- A belly wrap holds the patient's trunk to an exoskeleton's back pad. This is its upper left strap, one of four.
- Datum: the body's middle plane, at the height of the hip axis.
- It is sewn to the back pad 135 mm left of the middle and 177 mm up, passes round the waist, and ends 58 mm right of the middle and 133 mm up. There a 20 mm loop with a D-ring is sewn on as a hand pull.
- The waist is 320 mm wide, and the front lies about 255 mm ahead of the back pad.
- A stiff flap over the belly is sewn to its inner side. The right side's flap laps over that one, and the strap's front end hooks on to it. In front, one other strap crosses beneath it and one above.
- The therapist may pull the machine back with 400 N, which the four straps share.
- Wiped clean; 100 a year.

Four straps share 400 N, so this one carries about 100 N. Fabric 1.5 mm thick and 42 mm wide sees 100/(42 × 1.5) = 1.6 N/mm². Strength is no issue; I choose the width to spread the pull over the flap and keep it from rolling.

The front end has to hook on to the right flap; plain fabric would slide off and hold none of the 100 N. So hook tape 1.5 mm thick is sewn to the inner side of the last 100 mm. It is 38 mm high at its rear and tapers to 16 mm at the pull, where it stays 1.8 mm above the strap that crosses beneath. All of its (38 + 16)/2 × 100 = 2700 mm² meets the flap. At a cautious 0.05 N/mm² in shear that holds 2700 × 0.05 = 135 N.

The tape holds nothing without a loop face on the flap's outer side. I ask the right flap's designer for one 1.5 mm thick, at least from 42 mm left to 58 mm right of the middle and from 136 to 178 mm up. Strap and flap lie 3 mm apart there, which the tape and the loop face fill.

Thin material matters more, because the straps cross in front.

The path round the waist comes to about 443 mm. For about the first 235 mm the strap runs level, so it lies flat round the side. Over the rest it drops 44 mm to the pull's place. I cut that sweep into the blank with a 300 mm radius, since a straight strip bent downward would pucker along one edge.

It is laser-cut and shaped over a form. Both ends are cut upright and stay 42 mm high for sewing; the front end is thus 14.5° off square to the sloping strap.

The part in CadQuery (millimetres):

```python
"""Upper wrap strap left. x points to the wearer's left, y to the rear and z up from the floor; the hip axis, the brief's datum, is at z = 925."""

import math
import cadquery as cq

BACK_Y = 136
BACK_T = 2
BASE_T = 4
WEB_T = 1.5
FLAP_T = 4
BASE_Y = BACK_Y - BACK_T - BASE_T
WRAP_PATH = [(160, 45), (160, -116, 112), (-160, -116, 112), (-160, 45)]
WRAP_ROWS = (1102, 1046)
WRAP_ENDS = {(1, 1): (-8, 1001), (-1, 1): (2, 1034), (1, 0): (-58, 1058), (-1, 0): (32, 1088)}  # the ring pull of each side and row, from the lowest layer up
HOOK_T, HOOK_L, HOOK_LOW = 1.5, 100, 1061  # the hook tape's thickness and length, and its lower edge at the pull, just above the strap beneath
Z = cq.Vector(0, 0, 1)


def stretches(path):
    """The flats and right-hand bends along a path with rounded corners: start, heading, length, turn, radius."""
    out, at = [], cq.Vector(*path[0][:2])
    for k in range(1, len(path)):
        point = cq.Vector(*path[k][:2])
        heading = (point - at).normalized()
        if k == len(path) - 1:
            out.append((at, heading, (point - at).Length, 0, 0))
            break
        radius = path[k][2]
        after = (cq.Vector(*path[k + 1][:2]) - point).normalized()
        turn = heading.getAngle(after)
        back = radius * math.tan(turn / 2)
        out.append((at, heading, (point - at).Length - back, 0, 0))
        out.append((point - heading * back, heading, radius * turn, math.degrees(turn), radius))
        at = point + after * back
    return out


# From the back pad, over the flap, to its ring pull.
lift = FLAP_T * 1.5 + WEB_T * (list(WRAP_ENDS).index((1, 0)) + 0.5)
(x, z), high = WRAP_ENDS[1, 0], WRAP_ROWS[0]
edge, front = WRAP_PATH[0][0] + (FLAP_T + WEB_T) / 2, WRAP_PATH[1][1] - lift
path = stretches([(135, BASE_Y - WEB_T / 2), (152, BASE_Y - WEB_T / 2, 8), (edge, 95, 30), (edge, front, edge - 48), (x, front)])
end = sum(s[2] for s in path)


def middle(s):
    """Height of the strap's middle at a distance along it: level, an arc of radius 300, then a straight slope to the pull."""
    slope = math.atan2(high - z, 170)
    along = s - (end - 170 - 300 * math.tan(slope / 2))
    if along <= 0:
        return high
    if along < 300 * math.sin(slope):
        return high - 300 + math.sqrt(300**2 - along**2)
    return high - (s - end + 170) * (high - z) / 170


pieces, run = [], 0
for start, heading, length, turn, radius in path:
    right = heading.cross(Z)
    m0, m1 = middle(run), middle(run + length)
    if not turn:
        piece = (
            cq.Workplane(cq.Plane(start, heading, right))
            .workplane(offset=-WEB_T / 2)
            .polyline([(0, m0 - 21), (length, m1 - 21), (length, m1 + 21), (0, m0 + 21)])
            .close()
            .extrude(WEB_T)
        )
    elif abs(m1 - m0) < 1e-6:
        piece = (
            cq.Workplane(cq.Plane(start, right, heading * -1))
            .center(0, m0)
            .rect(WEB_T, 42)
            .revolve(turn, (radius, 0, 0), (radius, -1, 0))
        )
    else:
        axis, count = start + right * radius, 4 + int(turn / 12)
        cuts = []
        for k in range(count + 1):
            m = middle(run + length * k / count)
            corners = [(-1, -21), (1, -21), (1, 21), (-1, 21)]
            cut = cq.Wire.makePolygon([start + right * (side * WEB_T / 2) + Z * (m + h) for side, h in corners], close=True)
            cuts.append(cut.rotate(axis, axis + Z, -turn * k / count))
        piece = cq.Workplane(obj=cq.Solid.makeLoft(cuts))
    pieces.append(piece)
    run += length

strap = pieces[0]
for piece in pieces[1:]:
    strap = strap.union(piece)

# The hook tape on the inner side of the front end, which grips the right flap. It tapers to keep clear of the strap that crosses beneath.
rear = z + (high - z) * HOOK_L / 170  # the strap's middle where the tape begins
hook_tape = (
    cq.Workplane(cq.Plane((x + HOOK_L, front + WEB_T / 2, 0), (-1, 0, 0), (0, 1, 0)))
    .polyline([(0, rear - 19), (HOOK_L, HOOK_LOW), (HOOK_L, z + 19), (0, rear + 19)])
    .close()
    .extrude(HOOK_T)
)

result = strap.union(hook_tape)
```
